500 a year of a nut that clamps a ball screw's bearings and never works loose. It presses on a collar 16.5 mm in diameter, which passes the force to the bearings' inner rings.

Distances are from the collar's outer face toward the motor:
- Thread on the screw: M12 × 1, usable from 0 to 13 mm.
- The motor coupling begins at 13 mm.
- Four M3 screw heads surround the nut over the first 2.5 mm. Their inner edges are 14.2 mm from the axis.
- Walls stand 24 mm from the axis on one side and 25 mm on the other. The top is open, and a fitter tightens the nut from there with a hand spanner.

It turns at 3,000 rpm in both directions. Thrust is 1,000 N at peak, and about 2.1 kN when the slide hits its end stop.

Room for the spanner settles the size. With walls 24 and 25 mm from the axis, I cut two flats 19 mm apart on a round nut of 24 mm. A 19 mm spanner's head, about 42 mm wide, fits between the walls. The round part clears the M3 heads by 2.2 mm.

The nut is turned from C45 and is 10 mm long, so all its thread is engaged and 3 mm remain to the coupling. The clamping face and the thread are cut in one chucking. A face out of square would bend the screw's journal.

For locking, a radial M4 hole goes in through the round side. The wall there is (24 − 12) / 2 = 6 mm: exactly a 2 mm brass pad and a 4 mm set screw, flush outside. The pad grips the thread without damaging it, so the nut can be reset.

The model, in CadQuery:

```python
"""Locknut. M12 x 1, with a set screw toward -x and its flats toward +y and -y. z = 0 is the end toward the motor; the face at z = 10 presses on the collar."""

import cadquery as cq

LEAD_IN = 0.5
B7001 = (12, 28, 8)
LOCKNUT_D = 24
LOCKNUT_AF = 19
LOCKNUT_L = 10

set_screw = (
    cq.Workplane("YZ", origin=(0, 0, LOCKNUT_L / 2))
    .circle(4 / 2)
    .extrude(-LOCKNUT_D / 2)
)

nut = (
    cq.Workplane("XY")
    .circle(LOCKNUT_D / 2)
    .extrude(LOCKNUT_L)
    .edges("%CIRCLE")
    .chamfer(LEAD_IN)
    .intersect(
        cq.Workplane("XY").rect(LOCKNUT_D, LOCKNUT_AF).extrude(LOCKNUT_L)
    )
    .faces(">Z")
    .workplane(origin=(0, 0, LOCKNUT_L))
    .hole(B7001[0])
    .cut(set_screw)
)

result = nut
```
